The top of a scissor lift for heavy rolls. It rests on a hinge at the rear and on two rollers further forward, and carries a turntable.

Datum: the hinge axis, x forward; the top face is 30 mm above it.
- Hinge lugs: y = ±200 to 220, welded underneath. Their axle, 20 mm in diameter, and a reamer for 23 mm bores come in from the far side.
- Rollers: x = 594 raised, 756 lowered. Their tracks, 55 mm high, are welded underneath from x = 570 to 780 and should be hidden.
- Turntable: axis at x = 292. Its plate is welded on top, and its screws, with heads out to 125 mm across, go in from below.
- Cable: a grommet for a 25 mm hole at x = 180, y = 215.
- Height sensor's wire: M4 screw at the front edge's middle, 48 mm below the top.
- Load: 5.5 kN at the turntable.
- Room: x from -140 to 860, 600 mm wide.
- 60 a year.

Lowered is the worst case, with the rollers 756 mm from the hinge. The moment under the turntable is 5,500 x 292 x 464 / 756 = 0.99 kN m.

A tray of 3 mm S355, folded down on four sides, takes it. With flanges 60 mm high and the top opened for the turntable, its section modulus is about 6,400 mm³, so the flanges' lower edges see about 154 MPa. The same 60 mm hide the 55 mm tracks. The tray measures 895 x 520 mm.

The opening is 140 mm across, so the ring of screw heads can be reached from below. The far flange alone has a 24 mm hole on the hinge axis, for reamer and axle. A 4.5 mm hole in the front flange holds the wire.

The blank is laser-cut. The short ends are folded first, and the long flanges then cover their ends with a 0.5 mm gap.

The part in FreeCAD (millimetres):

```python
"""Platform. The origin is the middle of the top face, Z up: the hinge axis lies at x = -342.5, z = -30, and the far side at +y.

FOOT_X, PLATFORM_X and TURN_X count from the cart's drive axle.
"""

import FreeCAD as App
import Part
from FreeCAD import Vector

SIDES = (-1, 1)
CLEAR = {3: 3.4, 4: 4.5, 5: 5.5, 6: 6.6, 8: 9, 10: 11}  # clearance holes, ISO 273
CHANNEL = (55, 45, 5)  # high, wide, wall
FOOT_X = -650
ROLLER_D = 44
AXLE_BUSH_D = 23
AXLE_WAY = AXLE_BUSH_D + 1  # in the far flange, for the reamer and the axle
PLATFORM_X = (-755, 140)
PLATFORM_W = 520
PLATFORM_H = 60
PLATFORM_T = 3
HEAD_DEPTH = PLATFORM_T + CHANNEL[0] - CHANNEL[2] - ROLLER_D / 2 - 1
TURN_X = -358
PAD = (135, 23)
TURN_CABLE_HOLE = (-112, 215)
TURN_GROMMET = (25, 20)
WIRE_ANCHOR = 48  # below the platform's top


def block(x0, x1, y0, y1, z0, z1):
    return Part.makeBox(x1 - x0, y1 - y0, z1 - z0, Vector(x0, y0, z0))


def hood(x, y, z0, z1, radius):
    """A block centred on the Z axis, with its two top edges along X rounded."""
    body = block(-x, x, -y, y, z0, z1)
    edges = [e for e in body.Edges
             if abs(e.CenterOfMass.z - z1) < 0.001 and abs(abs(e.CenterOfMass.y) - y) < 0.001]
    return body.makeFillet(radius, edges)


def bent(x, y, high, thick, radius):
    """A sheet folded down along X on both sides, with that inside radius at each corner."""
    outer = hood(x, y, -high, 0, radius + thick)
    return outer.cut(hood(x, y - thick, -high, -thick, radius))


def folded_tray(long, wide, high, thick, radius):
    """A lid folded down on four sides, its top on z = 0; the long flanges cover the ends of the short ones."""
    x, y, bend = long / 2, wide / 2, radius + thick
    relief = bend + thick
    tray = bent(x - bend, y, high, thick, radius)
    parts = [bent(y - bend, x, high, thick, radius).rotated(Vector(0, 0, 0), Vector(0, 0, 1), 90)]
    for s in SIDES:
        parts.append(block(-x, x, *sorted((s * y, s * (y - thick))), -high, -relief))
        parts.append(block(*sorted((s * x, s * (x - thick))), thick + 0.5 - y, y - thick - 0.5, -high, -relief))
    return tray.multiFuse(parts).removeSplitter()


def hole(d, x, y, z, way):
    """A round hole through the sheet, from that point and that way."""
    return Part.makeCylinder(d / 2, PLATFORM_T, Vector(x, y, z), Vector(*way))


middle = sum(PLATFORM_X) / 2
platform = folded_tray(PLATFORM_X[1] - PLATFORM_X[0], PLATFORM_W, PLATFORM_H, PLATFORM_T, 4)
holes = [
    hole(PAD[0] + 5, TURN_X - middle, 0, 0, (0, 0, -1)),
    hole(TURN_GROMMET[0], TURN_X - middle + TURN_CABLE_HOLE[0], TURN_CABLE_HOLE[1], 0, (0, 0, -1)),
    # the head axle goes in from the far side
    hole(AXLE_WAY, FOOT_X - middle, PLATFORM_W / 2, -HEAD_DEPTH, (0, -1, 0)),
    # for the encoder's wire
    hole(CLEAR[4], PLATFORM_X[1] - middle, 0, -WIRE_ANCHOR, (-1, 0, 0)),
]
for h in holes:
    platform = platform.cut(h)

result = platform
Part.show(result)
```
